In each jaw of a 200 A meter socket, a rocking contact presses the meter's blade against a fixed face. That face carries the current; the contact only has to press. We build 120,000 a year. Positions are from the pivot, with up meaning toward the meter.

- Pivot: a 3 mm pin between two walls 24 mm apart.
- Fixed face: 11.6 mm to the left. The blade, 19 mm wide and 2.4 mm thick, enters from above and is gripped 14 mm up.
- Spring: 12 mm outside, 8.8 mm bore, standing on the fixed face 28 mm down. It gives 80 N in an empty jaw and 95 N with a blade in.
- Grip: at least 160 N. Empty, the jaw must close to under 2 mm.
- A stop lies 9.4 mm to the right. A bypass blade 3 mm thick slides in between stop and contact, 21 mm down, and must free the meter's blade.
- The meter's blade is tinned copper, and the air is warm and damp.

The contact is a lever. The spring acts 28 mm from the pivot and the grip 14 mm, so 80 N becomes 80 x 28 / 14 = 160 N, and 190 N with a blade in.

It is stamped from 2.5 mm chromium copper and tinned, so that it does not corrode against the tinned blade. The highest bending stress is in the tail just below the ears: 95 x 23.5 / (13 x 2.5² / 6) = 165 N/mm². Soft copper would take a set at that; this alloy keeps its spring when warm.

The tip is 20 mm wide, to cover the 19 mm blade, and bends away at the top as a lead-in. The tail is 13 mm wide, enough to seat the 12 mm spring, which an 8 mm peg centres. Two folded ears hold the pin, with 0.3 mm to each wall.

Empty, the jaw closes to 1.8 mm. The bypass blade moves the tail 3 mm and so the tip 3 x 14 / 21 = 2 mm. The gap becomes 3.8 mm, clear of the meter's blade.

The part in OpenSCAD (millimetres):

```openscad
// Moving contact, as it lies in an empty jaw. x runs right from the fixed face and z up, with the pivot at x = 11.6, z = 50.

$fn = 96;

JAW_W = 24;
JAW_H = 71.5;
WING = 15.8;
TAB_X = 21;
PIVOT_X = 11.6;
PIVOT_Z = 50;
PIVOT_D = 3;
CONTACT_T = 2.5;
EAR_R = 2;
GRIP_Z = 64;
GRIP_GAP = 1.7;
LEAN = 5;  // a meter blade turns the contact by 2.6 degrees, the bypass blade by 8.2
CREST_Z = 29;
TAIL_LEAN = 4;  // below its crest the tail slopes away from the stop
TAIL_W = 13;
TAIL_R = 4;
EAR_H = 9;
TIP_W = 20;
TIP_Z = 57.5;
EAR_PLAY = 0.3;
SPRING_Z = 22;
PEG_D = 8;
PEG_H = 1.5;
EAR_ROUND = 3;
BEND_STEPS = 24;
eps = 0.01;

function along(a) = [cos(a), sin(a)];
function left(a) = [-sin(a), cos(a)];
function heading(p, q) = atan2(q[1] - p[1], q[0] - p[0]);

// Points of one bend, at distance d to the left of the middle line of radius r.
function bend(p, a, b, r, d) =
    let (s = sign(b - a), c = p + s * r * (left(a) - tan((b - a) / 2) * along(a)))
    [for (i = [0 : BEND_STEPS]) c - (s * r - d) * left(a + (b - a) * i / BEND_STEPS)];

// One side of a bent sheet, at distance d to the left of its middle line.
function side(points, r, d) =
    let (n = len(points) - 1, h = [for (i = [0 : n - 1]) heading(points[i], points[i + 1])])
    concat(
        [points[0] + d * left(h[0])],
        [for (i = [1 : n - 1]) each bend(points[i], h[i - 1], h[i], r, d)],
        [points[n] + d * left(h[n - 1])]
    );

function reversed(v) = [for (i = [len(v) - 1 : -1 : 0]) v[i]];

// Section of a sheet t thick, bent along its middle line with inside radius r.
module strip(points, t, r) {
    polygon(concat(side(points, r + t / 2, t / 2), reversed(side(points, r + t / 2, -t / 2))));
}

// Middle of the moving contact's clamping leg.
function leaf(z) = [GRIP_GAP + CONTACT_T / 2 + (GRIP_Z - z) * tan(LEAN), z];

// Middle of its sprung leg, whose crest rests on the stop while the jaw is empty.
function tail(z) = [TAB_X - CONTACT_T / 2 - (CREST_Z - z) * tan(TAIL_LEAN), z];

// Back of the sheet behind the spring's seat, with z towards the spring.
module spring_seat() {
    translate([tail(SPRING_Z)[0], 0, SPRING_Z])
        rotate([0, TAIL_LEAN - 90, 0])
            translate([0, 0, -CONTACT_T / 2])
                children();
}

module pivot() {
    translate([PIVOT_X, 0, PIVOT_Z])
        rotate([0, -LEAN, 0])
            children();
}

ear = JAW_W / 2 - EAR_PLAY - CONTACT_T / 2;
section = [
    [5.6, JAW_H - 1],
    leaf(GRIP_Z),
    leaf(PIVOT_Z - 9),
    tail(CREST_Z + 3),
    tail(SPRING_Z - 8),
    [WING - 1, SPRING_Z - 15]
];
reach = (PIVOT_X - leaf(PIVOT_Z)[0]) * cos(LEAN);

// Bent strip, full width at the tip and narrower below it.
module blade() {
    difference() {
        rotate([90, 0, 0])
            linear_extrude(TIP_W, center = true)
                strip(section, CONTACT_T, TAIL_R);
        pivot()
            for (s = [-1, 1])
                translate([-TAB_X, s * (TAIL_W + TIP_W) / 2 - TIP_W / 2, TIP_Z - PIVOT_Z - JAW_H])
                    cube([2 * TAB_X, TIP_W, JAW_H]);
    }
}

// Pair of ears with their web, rounded at the free ends.
module ears() {
    intersection() {
        linear_extrude(EAR_H + 2, center = true)
            strip([[EAR_H / 2, -ear], [-reach, -ear], [-reach, ear], [EAR_H / 2, ear]], CONTACT_T, EAR_R);
        rotate([90, 0, 0])
            linear_extrude(JAW_W, center = true)
                hull() {
                    for (s = [-1, 1])
                        translate([EAR_H / 2 - EAR_ROUND, s * (EAR_H / 2 - EAR_ROUND)])
                            circle(EAR_ROUND);
                    translate([-reach - CONTACT_T, -EAR_H / 2])
                        square([CONTACT_T, EAR_H]);
                }
    }
}

difference() {
    union() {
        blade();
        pivot() ears();
        // round peg pushed out of the sheet
        spring_seat()
            translate([0, 0, PEG_H])
                cylinder(d = PEG_D, h = CONTACT_T);
    }
    pivot()
        rotate([90, 0, 0])
            cylinder(r = PIVOT_D / 2 + 0.05, h = JAW_W + 2, center = true);
    // its pit behind
    spring_seat()
        translate([0, 0, -eps])
            cylinder(d = PEG_D, h = PEG_H + eps);
}
```
